- Holds one eye of an extension spring that brings a robot's swinging squeegee back to the middle.
- Datum: the steel surface it stands on, which has a 6 mm hole. Two pegs per machine stand in a tube wall 3 mm thick, two in a plate 8 mm thick; one part must suit both.
- The eye is of 2 mm wire with an 8 mm opening. Its middle runs 8 mm above datum.
- The pull is up to about 200 N, within 7 degrees of parallel to the surface, and changes direction as the squeegee swings 35 degrees each way. It leans away from the tube, toward the peg's free end, and at the other eye toward the plate. The eye must not climb off.
- Splashed with dirty water and detergent, and rubbed by the wire.
- 600 a year.

A short headed pin answers this. Its stem is 5.9 mm, an easy fit in the 6 mm hole, and 15 mm long overall. Set with 11 mm standing out, it goes 4 mm deep: right through the tube's wall, and half-way into the plate. There it is welded.

The head is 9 mm wide, 1 mm more than the eye's opening, so the eye has to be worked over it and cannot slip off. The head starts 9.5 mm above the surface, half a millimetre over the wire.

The pull bends the stem at the surface: 200 N x 8 mm / 20 mm³ = 79 MPa, well within stainless 304. The wire would soon rub paint off, so a steel that needs none is used. It also welds better than free-cutting grades. The pegs are turned from bar, with a 0.5 mm lead at the tip.

CAD program (CadQuery, mm):

```python
"""Spring peg. z = 0 is the head's outer face, and z runs toward the tip; the steel surface lies at z = 11."""

import cadquery as cq

profile = [(0, 0), (4.5, 0), (4.5, 1.5), (2.95, 1.5), (2.95, 14.5), (2.5, 15), (0, 15)]

result = cq.Workplane("XZ").polyline(profile).close().revolve(360, (0, 0), (0, 1))
```
